Above the elbow of a folding jib, a small gear has to be held still by the inner arm while the outer arm folds round it. From the arm's top face and the elbow's axis: the gear's upper face is at 115 mm, centred on the axis by a pin, with four M6 threads on a 42 mm circle, set at 45 degrees to the inner arm's length; the arm offers two M8 threads 205 mm back from the axis, 26 mm to each side of its middle. The outer arm folds 145.5 degrees each way, and its fork, 145 mm wide, sweeps from 63 to 83 mm high; its root sweeps all that lies beyond 238 mm from the axis, and sheaves pass over the gear at 131 mm. The gear is twisted with about 67 N m, three times that in a snag; 150 a year.

The only way from gear to arm that the fork leaves free is over the top and down behind it, so the stay is a Z: a top plate on the gear, a leg 172 mm behind the axis, and a foot that ends at 232 mm, inside the root's sweep.

The leg must be narrow. With the elbow fully folded, the fork's edge comes within 5 mm of a leg 40 mm wide; at the foot's full 88 mm they would collide. The plate therefore tapers to a 40 mm waist between 20 and 55 mm of height, below the fork, and widens again to an 88 mm disc over the gear.

At 6 mm thick the waist has 6 × 40² / 6 = 1,600 mm³, so 67 N m gives 42 MPa and a snag about 130 MPa, well within S355. The top lies at 121 mm, which leaves room for the screw heads under the sheaves.

One laser-cut blank with all its holes takes two bends.

The model, in CadQuery:

```python
"""Pinion stay. Its foot lies on z = 0, and its round end on the elbow's axis."""

import cadquery as cq

CLEAR = {3: 3.4, 4: 4.5, 5: 5.5, 6: 6.6, 8: 9, 10: 11, 12: 13.5, 16: 17.5, 20: 22}
ARM = 120
OUTER_Z = 3038
INNER_Z = 2975
INNER_TOP = INNER_Z + ARM / 2
OUTER_TOP = OUTER_Z + ARM / 2
FORK_T = 20
FORK_TOP = OUTER_TOP + FORK_T
PIN_TOP = FORK_TOP + 11
PINION_Z = PIN_TOP + 1
PINION_T = 20
PINION_PCD = 42
PINION_SCREWS = 4
STAY_T, STAY_R, STAY_W, STAY_WAIST, STAY_TAPER = 6, 8, 88, 40, (20, 55)  # it holds the pinion; its waist lets the fork fold past
STAY_LEG, STAY_END, STAY_BOLTS = -172, -232, [(-205, 26), (-205, -26)]
STAY_RISE = PINION_Z + PINION_T - INNER_TOP


def mirrored(corners):
    """The corners, then their images across the x axis."""
    return corners + [(x, -y) for x, y in reversed(corners)]


def edge_at(x, z):
    return cq.selectors.NearestToPointSelector((x, 0, z))


t, r, half, rise = STAY_T, STAY_R, STAY_W / 2, STAY_RISE

strip = (
    cq.Workplane("XZ")
    .polyline([(0, rise), (STAY_LEG + t, rise), (STAY_LEG + t, 0), (STAY_END, 0),
               (STAY_END, t), (STAY_LEG, t), (STAY_LEG, rise + t), (0, rise + t)])
    .close()
    .extrude(half, both=True)
    .edges(edge_at(STAY_LEG + t, rise) + edge_at(STAY_LEG, t))
    .fillet(r)
    .edges(edge_at(STAY_LEG + t, 0) + edge_at(STAY_LEG, rise + t))
    .fillet(r + t)
)

taper = mirrored([(0, half), (STAY_TAPER[0], half), (STAY_TAPER[1], STAY_WAIST / 2), (rise + t, STAY_WAIST / 2)])
waist = cq.Workplane("ZY").polyline(taper).close().extrude(-STAY_END, both=True)
disc = cq.Workplane("XY", origin=(0, 0, rise)).circle(half).extrude(t)

result = (
    strip.intersect(waist)
    .union(disc)
    .copyWorkplane(cq.Workplane("XY", origin=(0, 0, rise + t)))
    .polarArray(PINION_PCD / 2, 45, 360, PINION_SCREWS)
    .hole(CLEAR[6])
    .pushPoints(STAY_BOLTS)
    .hole(CLEAR[8])
)
```
